- One of two equal frames that hold a battery's forty 18650 cells, near their two ends.
- Cells: up to 18.6 mm across, 8 by 5, at the 19.7 mm pitch of their welded strips.
- Case: 170 × 110 mm inside, with 8 mm screw posts in the corners at (±81.5, ±51.5) from the middle.
- Lid: its walls bear on the frame within 6.8 mm of the case's outer face, 20 mm wide at the middle of each end, and 30 mm wide at x ±39.4 on both long sides.
- Ledges 16 mm wide at the middle of each end, which stand 4.5 mm in from the case's inner wall, hold the block from behind.
- Thin sensing leads run up between block and end walls.
- The cells weigh 1.84 kg. Allow 100 g in a fall.
- 120 a year.

Forty holes in a plate with thin webs suit powder printing in PA12, which also insulates the cans. It must be a flame-retardant grade, since it surrounds lithium cells. The holes are 18.9 mm, so at this pitch 0.8 mm of wall stays between neighbours. Holes of 18.7 mm would leave 1 mm, but give the largest cell only 0.1 mm of play, and powder printing scatters by about 0.2 mm: some would be too tight, and a cell must not be forced. With 0.3 mm of play, a hole that comes out 0.2 mm small still clears that cell by 0.1 mm. The cells are glued in, and 8 mm of thickness gives the glue its length.

The body is 159.6 × 100.5 mm with corners of 10.9 mm, which pass the case's posts. Only tabs reach the walls, with 0.3 mm of play: one 20 mm wide at each end and two 30 mm wide on each long side. The leads run in the gaps between them.

In a fall onto the lid the cells press with 1.84 × 981 = 1.8 kN. The lid's walls meet 4 mm of each tab, 640 mm² in all, so the pressure is 2.8 MPa. The ledges behind meet only about 134 mm², at 13 MPa, which PA12 still bears.

CAD program (build123d, mm):

```python
"""Cell holder."""

from build123d import *

BATTERY = (175, 115, 90)
BATTERY_WALL = 2.5
SLIDE_PLAY = 0.3
CELL = (18.6, 65)
CELL_STEP = 19.7
CELL_GRID = (8, 5)
HOLDER_T = 8
HOLDER_TABS = (20, 30)
HOLDER_TAB_X = 2 * CELL_STEP


def holder_tabs():
    """Bars across the battery, whose ends are the cell holder's tabs."""
    width, height = (size - 2 * (BATTERY_WALL + SLIDE_PLAY) for size in BATTERY[:2])
    with BuildSketch(mode=Mode.PRIVATE) as tabs:
        Rectangle(width, HOLDER_TABS[0])
        with GridLocations(2 * HOLDER_TAB_X, 0, 2, 1):
            Rectangle(HOLDER_TABS[1], height)
    return tabs.sketch


def cell_spot(column, row):
    return (column - (CELL_GRID[0] - 1) / 2) * CELL_STEP, (row - (CELL_GRID[1] - 1) / 2) * CELL_STEP


CELLS = [(column, row) for column in range(CELL_GRID[0]) for row in range(CELL_GRID[1])]

with BuildPart() as holder:
    with BuildSketch():
        RectangleRounded(CELL_GRID[0] * CELL_STEP + 2, CELL_GRID[1] * CELL_STEP + 2, CELL_STEP / 2 + 1)
        add(holder_tabs())
        with Locations(*[cell_spot(*cell) for cell in CELLS]):
            Circle((CELL[0] + SLIDE_PLAY) / 2, mode=Mode.SUBTRACT)  # the play outlasts the printer's scatter
    extrude(amount=HOLDER_T)

result = holder.part
```
